- Needed: 400 a year, for a tracked robot base.
- It is the fixed point against which a threaded rod pushes the track's idler forward.
- Datum: the tops of two parallel guide tubes, each 20 wide with rounded edges, centred 23 mm to each side of the track's middle.
- The M12 rod runs along the tubes, 27 above the datum, on the middle line. Nuts 18 across flats bear on both faces.
- A wheel disc 18 thick turns on the middle line, right under the rod and through this piece's plane, reaching 6.5 above the datum.
- Guide lugs of the returning track pass 65 above the datum.
- Load: 3.05 kN along the rod, either end of its adjustment.
- Mud, stones, rain.

The rod pushes 27 mm above the tubes, and a wheel turns where a straight plate would stand. So the piece is a small arch, laser-cut from 12 mm S235 and welded to both tubes.

Its opening is 26 wide and 12 high, which leaves 4 mm beside the disc and 5.5 above it. The two feet are 17 mm wide each and stop 3 mm short of the tubes' outer faces, about where the tubes start to round off.

At the feet, 3.05 kN x 27 mm = 82 N m on 34 x 12 mm of steel gives 101 MPa. Across the opening, the section beside the rod hole sees about 76.

The hole is 13 mm, so the rod passes freely. The sides taper to the crown, 43 mm above the tubes, and still back the nuts.

The part in build123d (millimetres):

```python
"""Tension bridge. The origin is on the rod's axis, 27 above the tubes' tops, in the middle of the plate's thickness; Y points up, and Z runs along the rod."""

from build123d import *

TUBE_H = 20
TUBE_R = 3
DISC_PITCH = 46
LADDER_TOP = 150
BEAM_OFF = DISC_PITCH / 2
BRIDGE_T = 12
BRIDGE_CROWN = 16
BRIDGE_ARCH = 12
ROD_Z = 177
ROD_HOLE = 13
half = BEAM_OFF + TUBE_H / 2 - TUBE_R
foot = ROD_Z - LADDER_TOP
hole = ROD_HOLE

gap = BEAM_OFF - TUBE_H / 2
with BuildPart() as arch:
    with BuildSketch() as outline:
        Polygon((-half, -foot), (half, -foot), (half, -foot + BRIDGE_ARCH), (gap, BRIDGE_CROWN), (-gap, BRIDGE_CROWN),
                (-half, -foot + BRIDGE_ARCH), align=None)
        fillet([v for v in outline.vertices() if v.Y > -foot + 1], 10)
        with Locations((0, -foot)):
            RectangleRounded(2 * gap, 2 * BRIDGE_ARCH, 4, mode=Mode.SUBTRACT)
        if hole:
            Circle(hole / 2, mode=Mode.SUBTRACT)
    extrude(amount=BRIDGE_T / 2, both=True)

result = arch.part
```
